A swing arm carries a robot's drive wheel and is also its gear case. This part closes the case and is the arm's outer pivot. Datum: the wheel's axis at (0, 0); z outward from the inner face of the wheel's gear.

- Case rim at z 12.4: radius 17.4 round x = 0, 18.55 and 37.1, and 13.5 round x = 55.65. Ears at (9.3, ±17.2) and (27.8, ±17.2) end at z 11.2. Each takes a 2.2 x 6.5 thread-forming screw, its head 4.2 mm wide and 1.8 high.
- Gears turn on 2 mm pins at x = 18.55 and 37.1. Their outer faces lie at z 7.9 and 12.1; the pins end at 11.9 and 13.7.
- A motor pinion ends at z 12.1, at x = 55.65.
- The arm swings 24° in a 6.2 mm bore at x = 55.65, in a wall from z 15.7 to 19.4. The wall faces the whole cover.
- Loads at the pivot: about 25 N across, 10 N outward.
- Grease inside, floor dust outside. 120,000 a year.

Pins, pivot and case have to keep their distances under load, so one stiff moulding in glass-filled nylon does all three jobs. The plate is 1.6 mm thick.

The pivot is a 6 mm trunnion, cored to 2.6 so that its wall is about as thick as the plate and doesn't sink. With 25 N some 2 mm from its root it sees 25 × 2 / 20 = 2.5 MPa. A 9 mm collar round it stands 1.5 mm proud and takes the outward thrust, so the plate never rubs on the wall.

The screw seats are sunk into the case's ears. On top of the plate, the 1.8 mm heads would reach z 15.8 and touch the wall at 15.7.

Inside, a boss reaches down to the first gear and leaves 0.2 mm over it; the case leaves another 0.2 under it, so its end play is 0.4. The second gear has 0.15 over it, under a low boss, and the same 0.2 below, so 0.35 in all. Both bosses also hold the free ends of the pins.

CAD program (CadQuery, mm):

```python
"""Arm cover."""

import math
import cadquery as cq

THIN = 1.6
DRAFT = 1
COVE = 0.9
SMALL = 2.2
CLEAR = {SMALL: 2.5}
MODULE = 0.7
FACE = 3.7
LEVEL = 4.2
THRUST_D = 4
GATE_GROOVE = (7.8, 0.4)
PINION_T = 11
WHEEL_T = 42
CASE_TOP = 12.4
CASE_R, MOTOR_END_R, LID_SCREW_Z = 17.4, 13.5, CASE_TOP + 0.2
LEAD_IN = 0.3
ARM_X = 109.1
TRUNNION_D = 6
THRUST_X = (88.1, 124.6)

# Axes of the spur train, from the output to the motor
SPACING = MODULE * (WHEEL_T + PINION_T) / 2
AXES = [(k * SPACING, 0) for k in range(4)]
RADII = [CASE_R, CASE_R, CASE_R, MOTOR_END_R]
INNER_PIN, OUTER_PIN, MOTOR = AXES[1:]


def polar(r, degrees, about=(0, 0)):
    return about[0] + r * math.cos(math.radians(degrees)), about[1] + r * math.sin(math.radians(degrees))


def beside(stage, distance):
    """A point beside the middle of a stage, to its left if the distance is positive."""
    a, b = AXES[stage : stage + 2]
    return polar(distance, 90, ((a[0] + b[0]) / 2, (a[1] + b[1]) / 2))


LID_SCREWS = [beside(0, 17.2), beside(0, -17.2), beside(1, 17.2), beside(1, -17.2)]


def discs(d, points, z0, z1, draft=0):
    """Discs drawn from height z0 to z1, narrowing by the draft."""
    return (
        cq.Workplane("XY", origin=(0, 0, z0))
        .pushPoints(points)
        .circle(d / 2)
        .extrude(z1 - z0, taper=draft)
    )


def link(a, b, width, z0, z1):
    return (
        cq.Workplane("XY", origin=((a[0] + b[0]) / 2, (a[1] + b[1]) / 2, z0))
        .slot2D(math.dist(a, b) + width, width, math.degrees(math.atan2(b[1] - a[1], b[0] - a[0])))
        .extrude(z1 - z0)
    )


def turned(points, at):
    """A solid of revolution about a vertical axis, from (radius, height) points."""
    return (
        cq.Workplane("XZ", origin=(*at, 0))
        .polyline(points)
        .close()
        .revolve(360, (0, 0, 0), (0, 1, 0))
    )


def lead_in(d, at, mouth):
    """Chamfers the mouth of a hole that runs up from there."""
    top = mouth + 2 * LEAD_IN
    return turned([(0, mouth), (d / 2 + LEAD_IN, mouth), (d / 2 - 0.1, top), (0, top)], at)


def plate(width=6.8):
    """The cover's plate with ears for the lid screws, its inside corners rounded."""
    z0, z1 = CASE_TOP, CASE_TOP + THIN
    plan = discs(2 * RADII[0], [AXES[0]], z0, z1)
    for at, r in zip(AXES[1:], RADII[1:]):
        plan = plan.union(discs(2 * r, [at], z0, z1))
    for p in LID_SCREWS:
        near = min(zip(AXES, RADII), key=lambda axis: math.dist(axis[0], p) - axis[1])[0]
        plan = plan.union(link(p, near, width, z0, z1))
    return (
        plan.faces("<Z")
        .wires()
        .toPending()
        .offset2D(COVE)
        .offset2D(-COVE)
        .extrude(THIN, combine=False)
    )


part = plate()

# bosses under the plate
part = part.union(discs(5.2, [INNER_PIN], CASE_TOP, LEVEL + FACE + 0.7, DRAFT))
part = part.union(discs(THRUST_D, [INNER_PIN], LEVEL + FACE + 0.7, LEVEL + FACE + 0.2))
part = part.union(discs(3.6, [AXES[0]], CASE_TOP, CASE_TOP - 0.3))

# A cluster gear runs on a cover's boss; the groove round it clears the vestige of the gear's gate.
inner, outer, floor = THRUST_D / 2, GATE_GROOVE[0] / 2, CASE_TOP + GATE_GROOVE[1]
part = part.union(discs(THRUST_D, [OUTER_PIN], CASE_TOP, CASE_TOP - 0.15))
part = part.cut(
    turned([(inner, CASE_TOP), (inner + 0.1, floor), (outer - 0.1, floor), (outer, CASE_TOP)], OUTER_PIN)
)

# pin holes
part = part.cut(discs(2.04, [INNER_PIN], LEVEL, CASE_TOP))
part = part.union(discs(4.6, [OUTER_PIN], CASE_TOP + THIN, CASE_TOP + THIN + 0.8, DRAFT))
part = part.cut(discs(2.04, [OUTER_PIN], LEVEL, CASE_TOP + THIN - 0.2))
part = part.cut(lead_in(2.04, INNER_PIN, LEVEL + FACE + 0.2))
part = part.cut(lead_in(2.04, OUTER_PIN, CASE_TOP - 0.15))

# lid screws
part = part.union(discs(5.8, LID_SCREWS, CASE_TOP, CASE_TOP - 1.2))
part = part.cut(discs(4.6, LID_SCREWS, LID_SCREW_Z, CASE_TOP + THIN))
part = part.cut(discs(CLEAR[SMALL], LID_SCREWS, LEVEL, CASE_TOP + THIN))

part = part.union(discs(9, [MOTOR], CASE_TOP + THIN, THRUST_X[1] - ARM_X))  # takes the outward thrust
part = part.union(discs(TRUNNION_D, [MOTOR], CASE_TOP + THIN, CASE_TOP + 7.5, 0.5))  # outer pivot
part = part.cut(discs(2.6, [MOTOR], CASE_TOP, CASE_TOP + 6, DRAFT))

# Clears the vestige of the gate on a motor pinion's end.
part = part.cut(discs(GATE_GROOVE[0], [MOTOR], CASE_TOP, CASE_TOP + GATE_GROOVE[1], 10))

result = part
```
